Gas leaves each stage of a vacuum pump through a port under oil. A springy flap must let it out and shut again at once.

- Datum: u = 0 above the shaft, measured across a flat iron deck that ends at u = ±33.
- Port: 8 mm, centre at u = −13.
- Fixing: two M4 screws at u = 17 and 26, under a rigid stop 14 mm wide. The stop lies flat from u = 8 to 32 and rises at 6° from u = 8 toward the port.
- Motion: opens twice a turn at 1,400 rpm, about 47 times a second.
- Must open with little pressure and seal with an oil film.
- Oil to 80 °C, water vapour.
- 10,000 a year, two to a pump.

Opening 47 times a second in damp oil calls for a thin spring that doesn't rust: 301 strip, 0.2 mm thick, stamped with its holes in one compound tool and then bent 2° toward its seat.

The leaf is 14 mm wide and runs from u = −20 to 32. That laps the port by 3 mm at the tip and both sides, enough for an oil seal, and puts the other end under the whole flat of the stop.

From the clamp's edge to the port's centre is 21 mm. The stop allows about 2 mm of lift there, so the opening round the rim, π × 8 × 2 = 50 mm², equals the port's own area. The 2° bend adds about 0.7 mm of deflection, so bending stress at the clamp is roughly 3 × 190,000 × 0.1 × 2.7 / 21² = 350 MPa, low for hard spring strip.

The corners have a 4 mm radius, so no sharp point strikes the deck. Two 4.3 mm holes fit closely on the M4 screws and keep the leaf square over the port.

CAD program (build123d, mm):

```python
"""Valve leaf, drawn flat as it lies on the deck; the free leaf's 2° bend is not drawn."""

from build123d import *

CLOSE_M4 = 4.3
VALVE_SCREWS = (17, 26)
LEAF_FROM, LEAF_TO, LEAF_W, LEAF_T, LEAF_CORNER = -20, 32, 14, 0.2, 4


def turned(*profile):
    """A profile of (radius, z) revolved about z."""
    with BuildPart() as body:
        with BuildSketch(Plane.XZ):
            Polygon(*profile, align=None)
        revolve(axis=Axis.Z)
    return body.part


def holes(plane, places, *steps):
    """Stepped holes, each step a (diameter, depth), sunk into the piece from a plane."""
    tops = [0] + [depth for _, depth in steps]
    walls = [(d / 2, -z) for top, (d, depth) in zip(tops, steps) for z in (top, depth)]
    with Locations(plane), Locations(*places):
        add(turned((0, 0), *walls, (0, -tops[-1])), mode=Mode.SUBTRACT)


with BuildPart() as leaf:
    with BuildSketch(), Locations(((LEAF_FROM + LEAF_TO) / 2, 0)):
        RectangleRounded(LEAF_TO - LEAF_FROM, LEAF_W, LEAF_CORNER)
    extrude(amount=LEAF_T)
    holes(Plane.XY.offset(LEAF_T), [(u, 0) for u in VALVE_SCREWS], (CLOSE_M4, LEAF_T))

result = leaf.part
```
